A small tracked robot needs a swinging arm between its frame and each sprung road wheel. Datum: the pivot axis and the arm's inner face; x forward, leg pointing straight down, mm.

- Pivot: a 5.96 bush with an 8 mm flange outboard; a 12 mm thrust bearing inboard. Arm and bush turn together.
- Wheel axle: 24.5 below the pivot, 8 across, M4 screw from inboard.
- Spring loop, 0.8 wire: 18.8 ahead, 9.7 above, 5 outboard; up to 20 N.
- The frame plate lies 4.5 to 6.5 inboard. With the leg leaning back 10.4°, its fin offers a rear-facing edge that runs from 12.2 behind and 8 below the pivot to 12.5 behind and 16 below. After 30° more (26° on the rear arm), another edge must stop the point that rested 12.3 behind and 11.6 below.
- Load: 43 N upward at the wheel, 21.5 outboard.
- Dry indoor use; 6,000 a year.

At 6,000 a year a stamping die pays, and one 2 mm blank of 5052 can hold the pivot, the axle, the spring and the stop. Two folded tabs replace loose pins.

The wheel bends the leg sideways: 43 N × 20.5 mm to the sheet's middle is 880 N mm. Just above the axle the leg is about 12 mm wide, so the stress is 880 / 8 = 110 MPa, against a yield near 190. From there it widens to an 18.4 mm hub, which backs the whole thrust bearing. The pivot is reamed to 6 mm.

The spring's tab points outboard, 3 mm wide and 5 high, with two notches that keep the loop from sliding off. The stop tab points inboard and is 7 mm high, so it spans the 4.5 mm gap and the 2 mm plate with 0.5 to spare. The upper leg also has a 4 mm hole.

The part in CadQuery (millimetres):

```python
"""Right arm."""

import math
import cadquery as cq

SHEET = 2  # thickness
BEND_R = 2
M4_CLEAR = 4.5
ARM_L, ARM_EYE_L, ARM_ANGLE = 24.5, 16.5, 138
ARM_HUB_R, ARM_FOOT_R, ARM_EYE_R, ARM_EYE_HOLE = 9.2, 5.5, 4.6, 4
ARM_BACK = 180 + math.degrees(math.asin((ARM_HUB_R - ARM_FOOT_R) / ARM_L))  # the way that the lower leg's rear edge faces
SPRING_WIRE = 0.8
THRUST_BORE = 6
PIVOT_BORE = THRUST_BORE
STOP_W, STOP_H, STOP_ROOT, STOP_DOWN = 5, 7, 10, 14.5  # its bend, from the pivot: behind the lower leg, and down along it
TAB_W, TAB_NOTCH, TAB_TIP = 3, 0.4, 2  # TAB_TIP: beyond the notches
ARM_TAB_H, ARM_TAB_ROOT, ARM_TAB_ANGLE = 5, 5.2, -18  # from the arm's eye; the bend stands clear of its hole


def polar(r, angle, about=(0, 0)):
    return about[0] + r * math.cos(math.radians(angle)), about[1] + r * math.sin(math.radians(angle))


def bearing_to(a, b):
    return math.degrees(math.atan2(b[1] - a[1], b[0] - a[0]))


def tangent_way(a, b):
    """The outward normal of the tangent from arc a to arc b."""
    return bearing_to(a, b) - 90 + math.degrees(math.asin((a[2] - b[2]) / math.dist(a[:2], b[:2])))


def wrap(arcs):
    """The outline around arcs (x, y, radius) that are joined by their tangents, counter-clockwise; a hollow has a negative radius."""
    ways = [tangent_way(a, b) for a, b in zip(arcs, arcs[1:] + arcs[:1])]
    outline = cq.Workplane("XY").moveTo(*polar(arcs[0][2], ways[-1], arcs[0]))
    for a, b, before, after in zip(arcs, arcs[1:] + arcs[:1], ways[-1:] + ways, ways):
        turn = (after - before) % 360 if a[2] > 0 else -((before - after) % 360)
        outline = (
            outline
            .threePointArc(polar(a[2], before + turn / 2, a), polar(a[2], after, a))
            .lineTo(*polar(b[2], after, b))
        )
    return outline.close()


def bent_tab(height, width, notched):
    """It leaves a sheet whose top is z = 0 along +x, and turns up; two notches take a spring's loop."""
    outer = BEND_R + SHEET
    tab = (
        cq.Workplane("XZ")
        .moveTo(0, -SHEET)
        .threePointArc(polar(outer, -45, (0, BEND_R)), (outer, BEND_R))
        .lineTo(outer, height)
        .lineTo(BEND_R, height)
        .lineTo(BEND_R, BEND_R)
        .threePointArc(polar(BEND_R, -45, (0, BEND_R)), (0, 0))
        .close()
        .extrude(width / 2, both=True)
        .faces(">Z").edges("|X").fillet(1)
    )
    if notched:
        notches = (
            cq.Workplane("YZ")
            .center(0, height - TAB_TIP)
            .rarray(width + SPRING_WIRE - TAB_NOTCH, 1, 2, 1)
            .circle((SPRING_WIRE + TAB_NOTCH) / 2)
            .extrude(outer)
        )
        tab = tab.cut(notches)
    return tab


ARM_FOOT, ARM_EYE = polar(ARM_L, -90), polar(ARM_EYE_L, ARM_ANGLE - 90)
ARM_TABS = [(cq.Location((*ARM_EYE, 0), (0, 0, 1), ARM_TAB_ANGLE) * cq.Location((ARM_TAB_ROOT, 0, 0)), TAB_W, ARM_TAB_H, True),  # bend, width, height, and whether it takes the spring
            (cq.Location((0, 0, 0), (0, 0, 1), ARM_BACK) * cq.Location((STOP_ROOT, STOP_DOWN, 0)), STOP_W, STOP_H, False)]


def arm_plate():
    """The flat part, as far as the tabs' bends; the pivot is the origin and the lower leg points to -y."""
    hub, foot, eye = (0, 0, ARM_HUB_R), (*ARM_FOOT, ARM_FOOT_R), (*ARM_EYE, ARM_EYE_R)
    # the hollow that rounds the corner between the legs
    leg_way, eye_way = tangent_way(foot, hub), tangent_way(hub, eye)
    reach = (ARM_HUB_R + SHEET) / math.cos(math.radians((leg_way - eye_way) / 2))
    hollow = (*polar(reach, (leg_way + eye_way) / 2), -SHEET)
    plate = wrap([hub, foot, hollow, eye]).extrude(SHEET)
    for bend, width, *_ in ARM_TABS:
        root = (
            cq.Workplane(cq.Plane(bend))
            .center(-ARM_TAB_ROOT / 2, 0)
            .rect(ARM_TAB_ROOT, width)
            .extrude(SHEET)
        )
        plate = plate.union(root)
    return plate


crank = arm_plate()
for at, d in (((0, 0), PIVOT_BORE), (ARM_FOOT, M4_CLEAR), (ARM_EYE, ARM_EYE_HOLE)):
    crank = crank.cut(cq.Workplane("XY").moveTo(*at).circle(d / 2).extrude(SHEET))
for bend, width, height, sprung in ARM_TABS:
    side = cq.Location((0, 0, SHEET)) if sprung else cq.Location((0, 0, 0), (1, 0, 0), 180)
    crank = crank.union(cq.Workplane(obj=bent_tab(height, width, sprung).val().moved(bend * side)))

result = crank
```
